Eighteen glass squares, 140 mm high and 0.5 to 1.2 mm thick, stand on this part at 11 mm pitch, centred between two end plates 234 mm apart. It carries their whole weight, 10.5 N, and may sag 1.5 mm at room temperature.

Datum: the axis of the two end screws, 21.5 mm above the tank floor. Around it each plate has a socket 15 mm wide, 13 mm high and 6 mm deep, with R3.5 corners. An M8 screw projects 17.5 mm from the socket's floor. The plates' top edge is 142.5 mm above the axis, and the glass must stay below it.

Glass comes down from above. The thinnest may arrive 2.9 mm off its place, the thickest 1.0 mm. Contact may reach 10 mm up from the edge.

The baths are hydrofluoric and sulfuric acid, with short runs to 250 °C. No metal, no trapped liquid. One per rack, 100 a year.

PTFE is the safe choice for these acids at 250 °C, but it is soft, so the section has to supply the stiffness. A rectangle 18 wide and 20 high, milled from strip, keeps 14 mm of height under notches 6 mm deep. Taken as 14 mm high all along, with free ends and 500 MPa, it would sag about 1 mm under the glass and its own weight.

The notch floors lie 2 mm above the axis, so the glass ends 0.5 mm below the plates. Each notch is 1.6 mm wide at its floor and opens at 60° to 6.5 mm. That catches the thinnest glass 3.0 mm off its place, against the 2.9 mm needed.

The tenons are 0.1 mm larger than their sockets and 5.9 mm long. They press in tight, carry the weight and can't turn. Each is bored for M8. The bore ends before the first notch, which it would otherwise break into, and a 6 mm drain leads down from it.

The part in build123d (millimetres):

```python
"""Bottom bar. The screws' axis is z."""

from math import radians, tan
from build123d import *

SLOTS, PITCH = 18, 11
SLOT_W = 1.6
SPAN = 234  # between the plates
SIDE_D = 29
BAR_W, BAR_H, BAR_R = 18, 20, 2
BAR_TOP = 8
NOTCH_DEPTH = 6  # a seated substrate ends below the plates' top edges
NOTCH_MOUTH, NOTCH_ANGLE = 6.5, 60  # wide enough for the thinnest substrate at its full lean
SOCKET_DEPTH = 6
BAR_SOCKET, BAR_SOCKET_R = (15, 13), 3.5  # oblong, so that the bar can't turn
TIGHT = 0.1  # interference of the tenons in their sockets
END_GAP = 0.1  # over a socket's floor, so that the shoulder seats
CHAMFER = 0.5  # at the tenons' ends
SPIGOT_L = SOCKET_DEPTH - END_GAP
ROD_L = SPAN + 2 * SPIGOT_L
THREAD_D = 8
TAP_DEPTH, CORE_D, CORE_DEPTH = 19.5, 6.8, 23.5
DRAIN_D, DRAIN_FROM_END = 6, 23  # too wide for liquid to hang in it
DRAIN_Z = [side * (ROD_L / 2 - DRAIN_FROM_END) for side in (-1, 1)]


def lead_in(mouth, angle):
    """How deep the flare of a slot reaches."""
    return (mouth - SLOT_W) / 2 / tan(radians(angle / 2))


def slot_section(floor, top, mouth, angle):
    """Corners of a slot with its lead-in, as (y, z)."""
    half = [(floor, SLOT_W / 2), (top - lead_in(mouth, angle), SLOT_W / 2), (top, mouth / 2)]
    return [(y, -z) for y, z in half] + half[::-1]


def bar_seat(over=0):
    """The section of the bar's socket or, oversize, of its tenon."""
    with BuildSketch() as seat:
        RectangleRounded(*(size + over for size in BAR_SOCKET), BAR_SOCKET_R + over / 2)
    return seat.sketch


def tap_ends(blank):
    """An M8 thread in each end, and behind the screw's tip a drain that opens downward, toward -Y"""
    with BuildPart() as tapped:
        add(blank)
        with Locations(Pos(Z=ROD_L / 2), Rot(Y=180) * Pos(Z=ROD_L / 2)):
            CounterBoreHole(CORE_D / 2, THREAD_D / 2, TAP_DEPTH, CORE_DEPTH)
        with BuildSketch(Plane.XZ), Locations(*[(0, z) for z in DRAIN_Z]):
            Circle(DRAIN_D / 2)
        extrude(amount=SIDE_D, mode=Mode.SUBTRACT)
    return tapped.part


tenon = bar_seat(TIGHT)
with BuildPart() as bar:
    # Tenons
    extrude(tenon, amount=ROD_L / 2, both=True)
    chamfer(bar.faces().filter_by(Axis.Z).edges(), CHAMFER)
    with BuildSketch(), Locations((0, BAR_TOP - BAR_H / 2)):
        RectangleRounded(BAR_W, BAR_H, BAR_R)
    extrude(amount=SPAN / 2, both=True)
    with BuildSketch(Plane.YZ), GridLocations(0, PITCH, 1, SLOTS):
        Polygon(*slot_section(BAR_TOP - NOTCH_DEPTH, BAR_TOP, NOTCH_MOUTH, NOTCH_ANGLE), align=None)
    extrude(amount=BAR_W, both=True, mode=Mode.SUBTRACT)

result = tap_ends(bar.part)
```
